- 6,000 a year, half for left-hand and half for right-hand supports.
- Rear member of a telescoping rail under a UPS: it reaches the rear rack post and passes load to it.
- Datum: front face of the rear post, middle height, and the flat web it slides on.
- Post: M5 screws, 8.5 mm outboard of that web, at ±6.35, ±22.225 and ±38.1 mm; tips reach 15 mm forward.
- Web: carries two 5 mm studs at middle height, 40 and 360 mm forward of the datum when closed. Travel 260 mm, stopped at both ends. Each stud clamps with a 20 mm washer and a wing nut 25 mm across.
- Room: 44.4 mm above and below the middle for the first 8 mm from the post, then 31.5 above and 40 below; 20 outboard, 675 long.
- Loads at full length: 158 N up at the post, 304 and 146 N at the studs; 129 N sideways at the post, 263 mm from the web's end; 300 N pull.
- Indoors, occasional condensation.

Sideways load decides the section. At the end of the supporting web the moment is 129 × 263 = 34 Nm. A flat strip 62 × 1.5 mm would see over 1,400 MPa, while a lipped channel 17 mm deep, with 8 mm lips, sees about 75. I make it from 1.5 mm S355.

The channel is 62 mm high, which leaves 0.5 mm below the upper limit and takes its sides between the post screws. Two slots, 5.5 mm wide, guide the studs with 0.25 mm a side. Each is 265 mm long, so its ends stop the travel at 260, and 55 mm of web remains between them. The lips stand 46 mm apart, which leaves room to turn the wing nuts.

Everything is symmetric about the slots: turned over, the same piece serves the other hand. The flange is 88 mm high, with six drawn and tapped collars giving 3 mm of thread. Turret punch, press brake and zinc plating suit the number, and the open section drains. Round 5 mm reliefs separate the channel's folds from the flange.

The part in FreeCAD (millimetres):

```python
"""Extension. Rear flange at x = 0. Symmetric about its slots: turned over, it serves the other hand."""

import FreeCAD as App
import Part
from FreeCAD import Vector

HEIGHT = 88
MID = HEIGHT / 2
RACK_HOLES = [side * z for z in (6.35, 22.225, 38.1) for side in (1, -1)]  # from the middle of the flange
HOLE_Y = 10.5  # hole column from the supporting web's UPS face: columns 465.1 apart leave 444.1 between the supporting webs
FLANGE_W, CORNER_R = 19, 3
THREAD = 5
COLLAR_H = 1.5  # drawn collars lengthen the threads behind the flanges
CLOSED = 695  # over both flanges
TRAVEL = 260  # racks 700 to 950 deep, with 5 to spare at each end
T = 2  # thickness of the supporting web
FOLD_R = 4.5  # top fold of the supporting web, which hangs over this part
FOLD_Z = MID - FOLD_R - T  # its centre, from the middle of the web
FOLD_LEG = 6  # its return stiffens the rail sideways
RELIEF_W = 5
STUD_D = 5
STUD_X = (335, 655)  # the studs guide the extension and hand the UPS's weight on to it
EXT_T, EXT_R = 1.5, 1.5
EXT_L = 650
EXT_DEPTH, EXT_LIP = 17, 8
PLAY = 0.5  # under the return of the top fold
EXT_MID = FOLD_Z - FOLD_LEG - PLAY  # the channel's sides pass between the post screws
EXT_WEB_Z = EXT_MID - EXT_T - EXT_R
EXT_TAB = 7  # the web keeps the flange's height this far
CHANNEL_FROM = EXT_TAB + RELIEF_W
SLOT_W = 5.5
SLOT_FROM = [CLOSED - x for x in STUD_X]  # a slot for each stud; its ends stop the travel

X, Y, Z = Vector(1, 0, 0), Vector(0, 1, 0), Vector(0, 0, 1)


def line(x1, y1, x2, y2):
    return Part.makeLine(Vector(x1, y1, 0), Vector(x2, y2, 0))


def arc(x, y, radius, start, end):
    """An arc about (x, y), counterclockwise between two angles in degrees."""
    return Part.makeCircle(radius, Vector(x, y, 0), Z, start, end)


def hook_section(t, r, width, leg):
    """Two bends of 90 degrees on top of a web: out along +x and down again, with the first outside corner at the origin."""
    b = r + t
    return Part.Face(Part.Wire([
        line(0, -leg, 0, -b),
        arc(b, -b, b, 90, 180),
        line(b, 0, width - b, 0),
        arc(width - b, -b, b, 0, 90),
        line(width, -b, width, -leg),
        line(width, -leg, width - t, -leg),
        line(width - t, -leg, width - t, -b),
        arc(width - b, -b, r, 0, 90),
        line(width - b, -t, b, -t),
        arc(b, -b, r, 90, 180),
        line(t, -b, t, -leg),
        line(t, -leg, 0, -leg),
    ]))


def angle_section(t, r, leg):
    """A bend of 90 degrees and its leg along +y, with the outside corner at the origin."""
    b = r + t
    return Part.Face(Part.Wire([
        arc(b, b, b, 180, 270),
        line(0, b, 0, leg),
        line(0, leg, t, leg),
        line(t, leg, t, b),
        arc(b, b, r, 180, 270),
        line(b, t, b, 0),
    ]))


def rack_flange(t, r, width, hole_y):
    """A 2U flange with six tapped collars; it bears on the post at x = 0."""
    holes = [Vector(0, hole_y, z) for z in RACK_HOLES]
    collars = [Part.makeCylinder((THREAD + t) / 2, t + COLLAR_H, p, X) for p in holes]
    threads = [Part.makeCylinder(THREAD / 2, t + COLLAR_H, p, X) for p in holes]
    flange = angle_section(t, r, width).translated(Vector(0, 0, -MID)).extrude(Z * HEIGHT)
    corners = [
        e for e in flange.Edges
        if e.BoundBox.YMin > width - 0.01 and e.BoundBox.XLength > t / 2
    ]
    return flange.makeFillet(CORNER_R, corners).multiFuse(collars).cut(threads)


def slot(x, length, width):
    """A slot through the web, centred at x."""
    r = width / 2
    c = length / 2 - r
    face = Part.Face(Part.Wire([
        line(x - c, -r, x + c, -r),
        arc(x + c, 0, r, -90, 90),
        line(x + c, r, x - c, r),
        arc(x - c, 0, r, 90, 270),
    ]))
    return face.extrude(Z * -EXT_T).rotated(Vector(0, 0, 0), X, 90)


# web with its reliefs and slots
WEB_FROM = EXT_T + EXT_R
tab = Part.makeBox(EXT_TAB - WEB_FROM, EXT_T, HEIGHT, Vector(WEB_FROM, 0, -MID))
tab = tab.makeFillet(CORNER_R, [
    e for e in tab.Edges
    if e.BoundBox.XMin > EXT_TAB - 0.01 and e.BoundBox.YLength > EXT_T / 2
])
reliefs = [
    Part.makeCylinder(RELIEF_W / 2, EXT_T, Vector(EXT_TAB + RELIEF_W / 2, 0, z), Y)
    for z in (-EXT_WEB_Z, EXT_WEB_Z)
]
slots = [slot(x + TRAVEL / 2, TRAVEL + STUD_D, SLOT_W) for x in SLOT_FROM]
web = (
    Part.makeBox(EXT_L - WEB_FROM, EXT_T, 2 * EXT_WEB_Z, Vector(WEB_FROM, 0, -EXT_WEB_Z))
    .fuse(tab)
    .removeSplitter()
    .cut(reliefs)
    .cut(slots)
)

# sides and lips of the channel
side = hook_section(EXT_T, EXT_R, EXT_DEPTH, EXT_LIP).extrude(Z * (EXT_L - CHANNEL_FROM))
side.Placement = App.Placement(
    Vector(CHANNEL_FROM, 0, EXT_MID),
    App.Rotation(Vector(1, 1, 1), 120),  # x to y, y to z, z to x
)
side = side.makeFillet(CORNER_R, [
    e for e in side.Edges
    if e.BoundBox.YMin > EXT_DEPTH - EXT_T - 0.01 and e.BoundBox.YLength > EXT_T / 2
])

result = web.multiFuse([
    side,
    side.mirror(Vector(0, 0, 0), Z),
    rack_flange(EXT_T, EXT_R, FLANGE_W - T, HOLE_Y - T),
]).removeSplitter()
Part.show(result)
```
